Please design the member that takes the lift ram's push at the top of a pallet truck's fork frame.

It spans two upright side walls with inner faces 619.3 mm apart. Their rear edges are at x 228 and their tops at z 705. The ram acts at mid-span, up to 21.6 kN upward, on a pin at x 198, z 581. Two lugs, 12.7 mm thick and 56 mm long at the foot, will be cut to reach from the pin to your underside and welded on at y ±18.85.

The battery's face is at x 152, and 8 mm leads hang beside it. Two battery straps lie on top at z 705, each held by two M5 screws, 24 mm apart along x, at y ±190.

Dry indoor use, frequent lifts, 200 trucks a year.

Standard box section suits this job: closed, stiff in twist if the ram pushes slightly off centre, and needing only a saw cut at each end. I choose 60 × 80 × 5 mm S355, standing on its short side and welded between the walls.

If the ends are taken as free to turn, the moment at mid-span is 21.6 kN × 619 / 4 = 3.3 kN m. With its rounded corners, the section modulus is 26,800 mm³, so the stress is 125 MPa, about a third of the steel's yield. The welded ends reduce it further.

The 60 mm width fills x 168 to 228 and leaves 16 mm to the battery, enough for the 8 mm leads. The top is level with the walls at z 705, so the straps lie flat.

Four M5 threads are cut in the 5 mm top wall after welding. They sit 190 mm from the middle, well away from the highest stress.

The part in OpenSCAD (millimetres):

```openscad
// Cross beam. The origin is its middle, which stands at x 198, y 0, z 665 in the truck; y runs along the beam, z up.

$fn = 96;

T6 = 6.35;
BOX_HALF = 316;
BEAM = [60, 80, 5];
STRAP_Y = 190;
STRAP_SCREWS = [-12, 12];
eps = 0.01;

length = BEAM[0];
height = BEAM[1];
wall = BEAM[2];

module rounded(length, width, r) {
    offset(r = r)
        square([length - 2 * r, width - 2 * r], center = true);
}

module beam() {
    difference() {
        rotate([90, 0, 0])
            linear_extrude(2 * (BOX_HALF - T6), center = true)
                rounded(length, height, wall + 2);

        rotate([90, 0, 0])
            linear_extrude(2 * BOX_HALF, center = true)
                rounded(length - 2 * wall, height - 2 * wall, 2);

        for (x = STRAP_SCREWS, y = [-STRAP_Y, STRAP_Y])
            translate([x, y, height / 2 - wall - eps])
                cylinder(d = 5, h = wall + 2 * eps);
    }
}

beam();
```
